In a servo motor's stator, six slots hold two neighbouring coils of the same phase, and each needs its mouth shut so that no wire can work its way into the 0.9 mm rotor gap. That makes 30,000 pieces a year. The core is 140 mm long, and its slot liners, 0.5 mm thick, stand 3 mm out at each end. The slot's mouth is 4 mm wide at radius 52 mm. The coils sit on 14 mm teeth set 30° apart, and their flat undersides lie 54.3 mm from the motor's axis, measured along each tooth. The piece goes in endways after winding and is then fixed by impregnating resin.

The two coils' undersides are square to their own teeth, so they meet at 150°. The wedge follows them: a shallow V of two wings, each lying 0.05 mm under its coil. A flat strip would touch the coils only along its edges.

The wings are 0.5 mm thick and end 8.2 mm from each tooth's centreline, which is 0.7 mm from the liner on the tooth's flank. The V is then about 12 mm wide over a 4 mm mouth and cannot fall through. At 146 mm it is as long as the liners, so the insulation ends level.

The section is constant, so the piece is cut from hot-drawn PET strip. PET insulates and is flexible enough to push in past the wires. It also limits how hot this winding may run, which a heat test must confirm.

The model, in build123d:

```python
"""Slot wedge. Shuts the mouth of a slot whose two coils are of one phase."""

from math import cos, radians, sin
from build123d import *

STACK_L = 140
SLOTS = 12
SLOT_PITCH = 360 / SLOTS
PAPER = 0.5
PAPER_PROUD = 3
PAPER_L = STACK_L + 2 * PAPER_PROUD
COIL_FROM = 54.3
WEDGE_TIP = 8.2
GLUE_LINE = 0.05


def polar(radius, angle):
    return radius * cos(radians(angle)), radius * sin(radians(angle))


def turn(point, angle):
    c, s = polar(1, angle)
    return point[0] * c - point[1] * s, point[0] * s + point[1] * c


def figure(corners, plane=Plane.XY):
    """A face through corners (x, y) or (x, y, fillet radius)."""
    with BuildSketch(plane) as sketch:
        with BuildLine():
            FilletPolyline(*[c[:2] for c in corners], radius=[c[2] if len(c) > 2 else 0 for c in corners], close=True)
        make_face()
    return sketch.sketch


def wedge_wing(side):
    """One wing of a wedge, under the coil on that side, from the slot's middle to its tip in the liner's corner."""
    faces = (COIL_FROM - GLUE_LINE - PAPER, COIL_FROM - GLUE_LINE)
    tip = [turn((x, -side * WEDGE_TIP), side * SLOT_PITCH / 2) for x in faces]
    root = [(x / cos(radians(SLOT_PITCH / 2)), 0) for x in faces]
    return [root[0], *tip, root[1]]


def wedge_outline():
    return [*wedge_wing(1), *wedge_wing(-1)[2:0:-1]]


with BuildPart() as part:
    extrude(figure(wedge_outline()), PAPER_L, dir=(0, 0, 1))

result = part.part
```
